This shaft turns air pressure into torque in a small swing actuator: its single vane, edged with moulded rubber, sweeps a chamber of 18 mm bore and 11 mm length past a fixed seal that rubs on an 8.8 mm hub. From the chamber's middle, forward: an O-ring of 5.5 x 1.5 mm in a pocket ending at 8.5, a scraper for a 5 mm shaft at 10.5, then a stop lever with a 5 mm bore from 16.5 on, clamped by a 5 mm wide bar centred at 19.7, on the side opposite the vane. Rearward: a second such O-ring up to 8.6, a 4 mm bearing from 9.1 to 12.1, and a magnet lever fixed at 20, on the vane's side; the vane takes 53 N at proof pressure, each stop blow puts 98 N on the rear bearing, and 6,000 shafts are made a year.

The stop blow decides the steel. It bends the shaft at the lever's edge by 98 N × 27.1 mm, which on 4.98 mm is about 220 MPa, reversing at every stroke. Stainless 420, hardened, has the endurance for that with fretting added, and it gives the seals a hard, rust-free track.

Vane and shaft are one piece, so there is no joint between them to work loose. Journals are turned, the hub and vane milled round, then all is hardened, ground and polished. The paddle is 2 mm thick with 3 mm root fillets. Its 53 N at 2.3 mm from the hub makes only 22 MPa. A 1.4 mm hole lets the rubber lock through it.

The 5.5 mm necks run past the O-ring pockets, so the rings never sit on a step. Collars of 7 mm carry rubber bands at the hub's ends. The front flat, 2 mm from the axis, takes the clamp bar, and a coned tip lifts the loose bar onto it. A second flat at the rear sets the magnet lever's angle.

The part in build123d (millimetres):

```python
"""Vane shaft. Origin in the chamber's middle; the vane points to -y."""

from build123d import *

EDGE = 0.3  # edge break and lead-in
REAR_BEARING = (4, 8, 3, 5.5)  # MR84
REAR_JOURNAL_D = REAR_BEARING[0] - 0.005
REAR_FLOAT = 0.05  # the shaft's neck stops on the rear bearing when the stop lever is pushed on
BODY_L = 23
PAD_H = 1
JOINT_Z = -BODY_L - PAD_H
CHAMBER_D = 18
CHAMBER_R = 0.8
HUB_D = 8.8
SPIGOT_H = 1.5
CHAMBER_Z = JOINT_Z + SPIGOT_H
REAR_SEAT_Z = -34.6  # the rear bearing's shoulder; this and the other places in _Z count from the square body's front face
BACKUP_Z = REAR_SEAT_Z + REAR_BEARING[2]
SHAFT_D, SHAFT_PLAY = 5, 0.02  # the front end, and its play in the stop lever's reamed hole
SHAFT_FRONT, SHAFT_REAR = 25.5, 22.2
REAR_CHAMFER = 0.4
TIP_D, TIP_L = 3, 1.7  # the front tip's cone lifts the loose retainer onto the flat
NECK_D, NECK_FRONT = 5.5, 8.8  # the O-rings run on the necks, which reach past the pockets' floors
NECK_TAPER_L, NECK_FILLET = 1, 0.4
NECK_REAR = CHAMBER_Z - BACKUP_Z - REAR_FLOAT
COLLAR_D, COLLAR_END = 7, 6.7  # carries the rubber band, and keeps the O-ring off it
HUB_END = 5.3
FLAT_AT, FRONT_FLAT_L, REAR_FLAT_AT, REAR_FLAT_L, FLAT_RUNOUT = 2, 9, 1.5, 4.5, 1.5
PADDLE_T, PADDLE_L, PADDLE_R, PADDLE_ROOT_R = 2, 8.4, 7.7, 3
ANCHOR_D = 1.4
ANCHOR_R = 6.2


def facing(points, normal):
    """Places at these points, with z along the face's outward normal."""
    return [Plane(p, z_dir=normal).location for p in points]


def half_section(points, rounded=(), radius=CHAMBER_R):
    """A sketch to revolve about z, from (radius, z) corners; those named are rounded."""
    with BuildSketch(Plane.XZ) as sketch:
        with BuildLine():
            Polyline(*points, close=True)
        make_face()
        for corner in rounded:
            fillet(sketch.vertices().sort_by_distance(corner)[0], radius)
    return sketch.sketch


FRONT_JOURNAL_D = SHAFT_D - SHAFT_PLAY
FRONT_JOURNAL = [(TIP_D / 2, SHAFT_FRONT), (FRONT_JOURNAL_D / 2, SHAFT_FRONT - TIP_L), (FRONT_JOURNAL_D / 2, NECK_FRONT + NECK_TAPER_L),
                 (NECK_D / 2, NECK_FRONT)]
REAR_JOURNAL = [(REAR_JOURNAL_D / 2 - REAR_CHAMFER, SHAFT_REAR), (REAR_JOURNAL_D / 2, SHAFT_REAR - REAR_CHAMFER), (REAR_JOURNAL_D / 2, NECK_REAR),
                (NECK_D / 2 - EDGE, NECK_REAR), (NECK_D / 2, NECK_REAR - EDGE)]
SHAFT_COLLAR = [(NECK_D / 2, COLLAR_END), (COLLAR_D / 2, COLLAR_END), (COLLAR_D / 2, HUB_END), (HUB_D / 2, HUB_END)]
FLATS = ((1, FLAT_AT, SHAFT_FRONT, FRONT_FLAT_L), (-1, REAR_FLAT_AT, SHAFT_REAR, REAR_FLAT_L))


def rearward(outline):
    return [(r, -z) for r, z in outline]


outline = [(0, SHAFT_FRONT), *FRONT_JOURNAL, *SHAFT_COLLAR, *rearward(REAR_JOURNAL + SHAFT_COLLAR)[::-1], (0, -SHAFT_REAR)]
with BuildPart() as shaft:
    revolve(half_section(outline, [(NECK_D / 2, end * COLLAR_END) for end in (-1, 1)], NECK_FILLET), Axis.Z)
    with BuildSketch():
        Circle(PADDLE_R)
        Rectangle(PADDLE_T, CHAMBER_D, align=(Align.CENTER, Align.MAX), mode=Mode.INTERSECT)
    extrude(amount=PADDLE_L / 2, both=True)
    fillet(shaft.edges().filter_by(Axis.Z).filter_by_position(Axis.Y, -HUB_D / 2, -1), PADDLE_ROOT_R)
    with Locations(*facing([(PADDLE_T / 2, -ANCHOR_R, 0)], (1, 0, 0))):
        Hole(ANCHOR_D / 2)
    # Flats for the stop lever and the magnet lever, each running out in a radius
    with BuildSketch(Plane.YZ):
        for end, at, tip, length in FLATS:
            with Locations((end * (at + FLAT_RUNOUT), end * tip)):
                SlotCenterToCenter(2 * length, 2 * FLAT_RUNOUT, rotation=90)
    extrude(amount=SHAFT_D, both=True, mode=Mode.SUBTRACT)

result = shaft.part
```
